The hose that feeds a robot's tool is held by an arm on the tool flange. That arm needs something to screw to, and the flange itself may not be drilled. It must come off with the tool still in place.

Measured from the flange axis: the rim is 160 mm in diameter and 18 mm wide, with other parts close on both sides. The arm's foot has three M6 screws on a 179 mm circle, 30° apart. The hose pulls with up to 200 N at 314 mm from the axis, in any direction, while the flange spins back and forth. Keep it light, as it rides at the end of the arm.

Two pieces go on each robot, so 6,000 a year; one drawing for both would please the stores. Expect weld spatter.

Since the tool stays on, the ring has to be split, and two equal halves answer the wish for one drawing. Each has one ear with a 6.6 mm hole and one tapped M6. Turned half round, they screw to each other.

The halves are laser cut from 12 mm aluminium 6061-T6, which is light and fits the 18 mm rim with room on both sides. The bore radius is 80 mm. Each half stops 0.5 mm short of the middle, so the screws pull on the rim and not on the joint.

The hose can twist the ring with 200 × 0.314 = 63 N m. Two M6 at 8 kN press each half with 16 kN. At a friction of 0.12 the two halves hold 2 × 16 × 0.12 × 80 = 307 N m.

The band is 19 mm wide, which leaves 6.5 mm beside each of the three M6 threads for the arm. The ears are drilled and tapped after cutting. Tumbling takes off the burrs before paint.

CAD program (FreeCAD, mm):

```python
"""Dress ring half."""

import math
import FreeCAD as App
import Part
from FreeCAD import Vector

CLEAR = {4: 4.5, 5: 5.5, 6: 6.6, 8: 9, 10: 11, 12: 13.5, 16: 17.5, 20: 22}


def polar(r, angle):
    return r * math.cos(math.radians(angle)), r * math.sin(math.radians(angle))


def groups(d, count, each, step, start):
    """Points on a circle in count groups, the first centred on start."""
    return [polar(d / 2, start + 360 * g / count + step * (k - (each - 1) / 2)) for g in range(count) for k in range(each)]


RING_T = 12
RING_EDGE = [(80, 0.5), (116, 0.5), (116, 20), (97, 20)]
HOLDER_TAPS = [Part.makeCylinder(6 / 2, RING_T, Vector(x, y, 0)) for x, y in groups(179, 1, 3, 30, 60)]
RING_CUTS = [
    Part.makeCylinder(CLEAR[6] / 2, 20, Vector(106, 20, RING_T / 2), Vector(0, -1, 0)),
    Part.makeCylinder(6 / 2, 20, Vector(-106, 20, RING_T / 2), Vector(0, -1, 0)),
    *HOLDER_TAPS,
]


def dress_ring_face():
    bore, tip, ear, rim = (Vector(x, y, 0) for x, y in RING_EDGE)
    other = lambda q: Vector(-q.x, q.y, 0)
    return Part.Face(Part.Wire([
        Part.makeLine(bore, tip),
        Part.makeLine(tip, ear),
        Part.makeLine(ear, rim),
        Part.Arc(rim, Vector(0, rim.Length, 0), other(rim)).toShape(),
        Part.makeLine(other(rim), other(ear)),
        Part.makeLine(other(ear), other(tip)),
        Part.makeLine(other(tip), other(bore)),
        Part.Arc(other(bore), Vector(0, bore.x, 0), bore).toShape(),
    ]))


result = dress_ring_face().extrude(Vector(0, 0, RING_T)).cut(RING_CUTS)
Part.show(result)
```
